- Carries a robot's column, and the fittings on its deck, above the battery bay.
- Datum: platform centre; x sideways, y to the rear.
- Stands on four 25 mm posts with M8 threads at (±150, −70) and (±150, 165).
- Column foot on top, 200 mm square, centred on (0, 50). It has eight 9 mm holes, a 3 x 3 grid of 85 mm pitch without its middle, and a 76 x 56 mm cable opening.
- M4 screws come from above at (±70, −226), (−155, −30), (−155, 120), (140, −30) and (140, 120).
- The 4 mm cable of a camera on the deck's front passes down through the plate's level at (30, −192).
- Room: x ±205, y −270 to 210.
- Load from the column: 370 N down and 115 N m sideways. Tilt here is magnified at the arm's tip, 1.2 m out.
- Dry interior; two a year.

Every interface lies in one plane, so a laser-cut aluminium plate, drilled and tapped, is enough. Stiffness and thread depth set the thickness, not strength.

I take 9.53 mm stock. It gives the column's M8 screws 1.2 diameters of thread, so no nuts are needed over the battery. The loaded pair of posts carries 115/0.30 + 370/2 = 568 N, 65 mm from the nearest screw row. That is 37 N m on about 260 mm of plate, or 9 MPa.

The main field is 350 mm wide and runs from y = −95 to 190, just past the posts. Only the two front screws lie further out, so a 180 mm wide tongue reaches y = −245 for them.

A 76 x 56 mm opening continues the column's cable way. The tongue has a further opening of 110 x 100 mm, which passes the camera's cable. Post holes are 9 mm clearance; the column's holes and the M4 holes are tapped.

The part in CadQuery (millimetres):

```python
"""Deck plate. x and y start at the platform's centre, z at the floor, so its underside lies at z = 355."""

import cadquery as cq

COLUMN_Y = 50  # the column stands this far behind the platform's centre
THICK = 9.53
POST = dict(x=150, y=(-70, 165), top=355)
DECK_PLATE = dict(half=175, y0=-95, y1=190, tongue=(90, -245))
DECK_SCREWS = dict(hood=[(-70, -226), (70, -226)], cradle=[(-155, -30), (-155, 120)], rack=[(140, -30), (140, 120)])
CORE = dict(foot_pitch=85)
CLEAR = {2: 2.4, 2.5: 2.9, 3: 3.4, 4: 4.5, 5: 5.5, 6: 6.6, 8: 9}


def rounded(w, l, r, x=0, y=0):
    """A block as thick as the plate, with rounded upright edges."""
    return (
        cq.Workplane("XY", origin=(x, y, POST["top"]))
        .rect(w, l)
        .extrude(THICK)
        .edges("|Z")
        .fillet(r)
    )


POST_PLACES = [(side * POST["x"], y) for side in (-1, 1) for y in POST["y"]]
FOOT_SCREWS = [(i * CORE["foot_pitch"], COLUMN_Y + k * CORE["foot_pitch"]) for i in (-1, 0, 1) for k in (-1, 0, 1) if i or k]

half, y0, y1 = DECK_PLATE["half"], DECK_PLATE["y0"], DECK_PLATE["y1"]
tongue, tip = DECK_PLATE["tongue"]

plate = (
    cq.Workplane("XY", origin=(0, 0, POST["top"]))
    .polyline([
        (-half, y1), (-half, y0), (-tongue, y0 - 20), (-tongue, tip),
        (tongue, tip), (tongue, y0 - 20), (half, y0), (half, y1),
    ])
    .close()
    .extrude(THICK)
    .edges("|Z and (not <Y)")
    .fillet(20)
    .edges("|Z and <Y")
    .fillet(15)
    .cut(rounded(110, 100, 15, 0, -150))
    .cut(rounded(76, 56, 10, 0, COLUMN_Y))
)

result = (
    plate.faces(">Z")
    .workplane(origin=(0, 0, 0))
    .pushPoints(POST_PLACES)
    .hole(CLEAR[8])
    .pushPoints(FOOT_SCREWS)
    .hole(8)
    .pushPoints(DECK_SCREWS["hood"] + DECK_SCREWS["cradle"] + DECK_SCREWS["rack"])
    .hole(4)
)
```
